A filter funnel has a side port that is idle whenever it stands in a flask. One small part should keep dirt and splashes out, whether or not the hose fitting is screwed in.

- Fitting removed: the port is a plain socket, 4.5 mm deep, in a face 13 mm wide. It is 10.4 mm in diameter at the face, 9.6 mm from 0.8 mm in, and 9.5 mm at the bottom.
- Fitting in place: its tip is 4.4 mm in diameter and swells to a 5.2 mm crest 3.5 to 4 mm from the end. A 4.4 mm neck follows, up to 6 mm from the end, then a thicker step.
- No vacuum acts on it in either place.
- Fingers only, on and off, at 15 N or less.
- Autoclave at 121 °C.
- 5,000 needed each year.

One piece of silicone can do both jobs, because the outside fits the socket and the inside fits the hose fitting.

The shank is 10.4 mm across, so it is squeezed 0.4 mm a side in the socket. Its nose starts at 9.2 mm and enters without being forced. At 4.2 mm long it stops short of the socket's bottom, so the 14 mm head closes on the face. The head also gives fingers 3 mm to pull on.

A 4 mm hollow runs 5.5 mm in from the nose. Over the fitting it stretches 0.6 mm a side at the crest and closes on the neck behind it, 0.5 mm short of the next step. The crest therefore holds it on. The hollow ends 1.7 mm below the top of the head, so the socket stays shut too.

I expect 5 to 15 N to pull it, to be tested. It is compression moulded and parted under the head.

The part in build123d (millimetres):

```python
"""Sealing plug."""

from build123d import *

DRAFT = 0.2  # the nose's clearance in the socket, a side
LEAD_IN = 0.5
SOCKET_R = 4.8
PLUG_R, PLUG_L, PLUG_HEAD_R, PLUG_HEAD_H, PLUG_BORE_R, PLUG_DEPTH = 5.2, 4.2, 7, 3, 2, 5.5


def profile(*corners):
    """A face on XZ through corners (r, z) or (r, z, fillet radius)."""
    with BuildSketch(Plane.XZ) as outline:
        with BuildLine():
            Polyline([c[:2] for c in corners], close=True)
        make_face()
        for r, z, radius in (c for c in corners if len(c) == 3):
            fillet(outline.vertices().sort_by_distance((r, z, 0))[0], radius)
    return outline.sketch


# Its shank seals in the port's plain socket when the barb is off, and its hollow caps the barb
top = PLUG_L + PLUG_HEAD_H
with BuildPart() as plug:
    revolve(profile((PLUG_BORE_R, 0), (SOCKET_R - DRAFT, 0), (PLUG_R, 2 * LEAD_IN), (PLUG_R, PLUG_L), (PLUG_HEAD_R, PLUG_L), (PLUG_HEAD_R, top, 1),
                    (0, top), (0, PLUG_DEPTH), (PLUG_BORE_R, PLUG_DEPTH)), Axis.Z)

result = plug.part
```
